Under each motor of a drone hangs a housing in two halves, and this is the left one. The datum is the centre of the motor's foot, with x outward along the arm, y to the left and z up. The motor, 100 mm across, stands on z = 0, and its mount and leads come down through the housing's top. The arm's tube, 44.45 mm thick, passes x = 0 at z = −57 and falls by 8° toward the body. The halves meet at y = 0. Inside, a speed controller, 72 × 36 × 20 mm, sits round z = −127 and must shed its heat. An M3 nut waits on a foot whose underside is at (13.9, 18, −177), parallel to the tube. A cap across both halves lies on x = −64, with an M3 screw at y = 29, z = −30. The housing bears only propeller wash and handling. Make 240 a year.

This half is a cover and carries no flight load, so a 1.2 mm wall of PA12 does. With 240 a year and slanted openings on several sides, I print it rather than pay for a mould.

It is 127 mm long, 53 mm wide and 187 mm deep, which covers the motor's width and reaches the foot below. Facets narrow it toward the floor, and the outer edges are rounded to 3 mm.

The top stays 1 mm under the motor and has a 92 mm mouth for the mount and leads. The tube's opening is 45.5 mm, so it clears the tube by half a millimetre. Two fields of slanting slots, 3.2 mm wide, let out the controller's heat.

Only the screws need thickness. A pad makes the floor 3 mm thick and meets the foot there, and a 4 mm pad behind the cap holds an M3 insert.

The model, in build123d:

```python
"""Pod left."""

from math import cos, radians, sin
from build123d import *

def sind(angle):
    return sin(radians(angle))


def cosd(angle):
    return cos(radians(angle))


CLEAR = {3: 3.4, 4: 4.5, 5: 5.5}  # clearance holes by thread
CANT, DIHEDRAL = 2, 10  # motors lean inward, arms rise
WEDGE = DIHEDRAL - CANT
MOUNT_H = 57  # tube axis to motor foot
CARRIER_FOOT_W = -121
CARRIER_FOOT_END = 24
POD_SCREWS = [(-3, 18), (-33, -18)]  # one for each half of the pod, each in a foot of its own
POD_TOP, POD_WALL, POD_EDGE, POD_ROUND, POD_FLOOR_W = -1, 1.2, 4, 3, -124
POD_IN, POD_OUT, POD_HALF = -64, 63, 53
POD_CHIN, POD_THROAT, POD_TAPER = (44, -118), (-42, -95), (28, -132)  # each facet: where it meets the floor, the height at which it starts
POD_PLAN = [(POD_OUT, 27), (45, POD_HALF), (-42, POD_HALF), (POD_IN, 36)]
POD_MOUTH_D, POD_SLOT_W, POD_PAD = 92, 45.5, (4, 9)  # the pads behind its screws: thickness of the cap's (the floor's ends at the foot), and width of both
POD_NOTCH, POD_SLIT = (30, 9), (4, -76, -140)
VENT_X, VENT_Z, VENT_W, VENT_H, VENT_GAP = 13, -58, 29, 70, 4  # two fields of slanting slots on each side
VENT_SLOT, VENT_PITCH, VENT_ANGLE = 3.2, 8.6, 62
CAP_SCREW = (29, -30)
LOW = (Align.CENTER, Align.CENTER, Align.MIN)
X = Vector(1, 0, 0)
Z = Vector(0, 0, 1)


def mirrored(*corners):
    """The corners, and then their images across the first axis."""
    return [*corners, *[(x, -y, *r) for x, y, *r in corners[::-1]]]


def hole(at, along, d, depth, lead=0):
    """Sinks a hole into the piece that is being built, with a lead-in at its mouth."""
    with Locations(Plane(at, z_dir=along)):
        Cylinder(d / 2, depth, align=LOW, mode=Mode.SUBTRACT)
        if lead:
            Cone(d / 2 + lead, d / 2, lead, align=LOW, mode=Mode.SUBTRACT)


def block(xs, ys, zs, mode=Mode.ADD):
    with Locations(tuple(sum(span) / 2 for span in (xs, ys, zs))):
        Box(*[abs(span[1] - span[0]) for span in (xs, ys, zs)], mode=mode)


def about(width, middle=0):
    return middle - width / 2, middle + width / 2


TUBE_IN_POD = Pos(0, 0, -MOUNT_H) * Rot(0, -WEDGE, 0)


def pod_body(inset=0.0):
    """The +y half. Faceted: what three outlines, seen from the side, the end and above, have in common."""
    def on_floor(x):
        return x, (POD_FLOOR_W + x * sind(WEDGE)) / cosd(WEDGE) - MOUNT_H

    keel = on_floor(POD_THROAT[0])[1] - 1
    side = [(POD_IN, POD_TOP), (POD_IN, POD_THROAT[1]), on_floor(POD_THROAT[0]), on_floor(POD_CHIN[0]), (POD_OUT, POD_CHIN[1]), (POD_OUT, POD_TOP)]
    end = [(y, z) for z, y in mirrored((POD_TOP + 5, POD_HALF), (POD_TAPER[1], POD_HALF), (keel, POD_TAPER[0]))]
    with BuildPart() as body:
        for plane, corners in ((Plane.XZ, side), (Plane.YZ, end), (Plane.XY, mirrored(*POD_PLAN))):
            with BuildSketch(plane):
                Polygon(*corners, align=None)
                if inset:
                    offset(amount=-inset, kind=Kind.INTERSECTION)
            if corners is side:
                extrude(amount=-POD_HALF - 1)
            else:
                extrude(amount=200, both=True, mode=Mode.INTERSECT)
        chamfer([edge for edge in body.faces().sort_by(Axis.Z)[-1].edges() if edge.center().Y > 1], POD_EDGE - 0.6 * inset)
        fillet([edge for edge in body.edges() if edge.center().Y > 1], POD_ROUND - inset)
    return body.part


def vent_slots():
    """Two fields that lean toward each other; the three middle slots of each are bridged once."""
    with BuildSketch() as field:
        for k in range(-3, 4):
            with Locations(Location((k * VENT_PITCH, 0), VENT_ANGLE)):
                with Locations((-k * VENT_PITCH * cosd(VENT_ANGLE) / 2 + (5 if k % 2 else -5), 0)):
                    with GridLocations(64, 0, 2, 1):
                        Rectangle(60, VENT_SLOT)
        RectangleRounded(VENT_W, VENT_H, 11, mode=Mode.INTERSECT)
    slots = Sketch([f for f in field.faces() if f.area > 18]).moved(Pos(-(VENT_W + VENT_GAP) / 2, 0))
    with BuildSketch() as both:
        add(slots)
        mirror(about=Plane.YZ)
    return both.sketch


def pod_shell(u):
    """The +y half in the motor's frame; its floor screw stands at u."""
    outer, room, vents, (thick, wide) = pod_body(), pod_body(POD_WALL), vent_slots(), POD_PAD
    with BuildPart() as pads:
        with BuildSketch(Plane.XZ.offset(wide / 2 - CAP_SCREW[0])):
            with Locations((POD_IN, CAP_SCREW[1])):
                Rectangle(2 * thick, wide)
        extrude(amount=-20)
        with BuildSketch(TUBE_IN_POD * Plane.XZ.offset(wide + 1 - CARRIER_FOOT_END).location):
            with Locations((u, CARRIER_FOOT_W)):
                Rectangle(wide, 10, align=(Align.CENTER, Align.MAX))
        extrude(amount=-20)
    with BuildPart() as pod:
        add(outer)
        add(room - pads.part, mode=Mode.SUBTRACT)
        hole((0, 0, 0), -Z, POD_MOUTH_D, 6)
        hole(TUBE_IN_POD.position, (-cosd(WEDGE), 0, -sind(WEDGE)), POD_SLOT_W, 90)
        block((POD_MOUTH_D / 2 - 5, POD_OUT), about(POD_NOTCH[0]), (POD_TOP - POD_NOTCH[1], 0), Mode.SUBTRACT)
        block((POD_CHIN[0], POD_OUT), about(POD_SLIT[0]), POD_SLIT[1:], Mode.SUBTRACT)
        with BuildSketch(Plane.XZ):
            with Locations((VENT_X, VENT_Z)):
                add(vents)
        extrude(amount=-POD_HALF, mode=Mode.SUBTRACT)
    return pod.part


def pod_holes(u, y):
    """For the floor screw and the cap's insert: place, direction and size."""
    screw = (TUBE_IN_POD * Pos(u, y, POD_FLOOR_W)).position
    return [(screw, (TUBE_IN_POD * Pos(u, y, POD_FLOOR_W + 1)).position - screw, CLEAR[3]), (Vector(POD_IN, CAP_SCREW[0] * y / abs(y), CAP_SCREW[1]), X, 4)]


def pod_half(u, y):
    shell = pod_shell(u)
    with BuildPart() as half:
        add(shell)
        if y < 0:
            mirror(about=Plane.XZ, mode=Mode.REPLACE)
        for at, along, d in pod_holes(u, y):
            hole(at, along, d, POD_PAD[0] + 1)
    return half.part


result = pod_half(*POD_SCREWS[0])
```
